Blank carrier tape arrives on reels with a 3 inch (76.2 mm) core, but the spindle that carries them is only 12.8 mm across. Please design the hub that fills the space.

Take the face of the spindle's backing disc as zero. The hub starts there, and a loose collar with a 98 mm flange closes against its other end at 125 mm. A full reel weighs 60 N and turns at no more than 25 rpm. A pin in the disc drives the reel, so the hub carries weight only. It must stay put in use, yet come off with hand tools when somebody fits a reel with a small bore. The spindle is plain and stainless. We need 60 a year, for indoor use.

With only 60 N to carry and no torque, the hub can be plastic: acetal, turned and drilled from both ends of a slug. Solid, it weighs about 0.73 kg, where aluminium would be nearly twice that on a part people lift off by hand.

It is 74 across, 2.2 mm smaller than the core, so reels slide on easily; hanging 1.1 mm off centre does not matter at 25 rpm. The bore of 13 slips over the spindle with 0.2 to spare. The length is the full 125, so the collar closes on the hub and not on the reel. Chamfers of 2 mm lead the core on.

One M5 set screw, 62 mm from the disc, bears on the spindle. It sits 21 mm below the surface, clear of the core, and a key reaches it down the threaded hole.

The model, in OpenSCAD:

```openscad
// Supply hub. z runs outward along the spindle; the backing disc's face, the brief's zero, lies at z = 18.

$fn = 96;

SUPPLY_DISC = [15, 18];
SUPPLY_HUB_D = 74;
SUPPLY_HUB_END = 143;
REEL_BORE = 13;
SUPPLY_HUB_SCREW_D = 5;
SUPPLY_HUB_SCREW_Z = 80;

// A closed profile of [diameter, z], revolved about z.
module turned(profile) {
    rotate_extrude()
        polygon([for (p = profile) [p[0] / 2, p[1]]]);
}

module ring(inside, outside, zs, edge) {
    turned([
        [inside, zs[0]],
        [outside - 2 * edge, zs[0]],
        [outside, zs[0] + edge],
        [outside, zs[1] - edge],
        [outside - 2 * edge, zs[1]],
        [inside, zs[1]]
    ]);
}

// takes wide reels with a 3 inch core
difference() {
    ring(REEL_BORE, SUPPLY_HUB_D, [SUPPLY_DISC[1], SUPPLY_HUB_END], 2);
    translate([0, 0, SUPPLY_HUB_SCREW_Z])
        rotate([0, -90, 0])
            cylinder(d = SUPPLY_HUB_SCREW_D, h = SUPPLY_HUB_D);
}
```
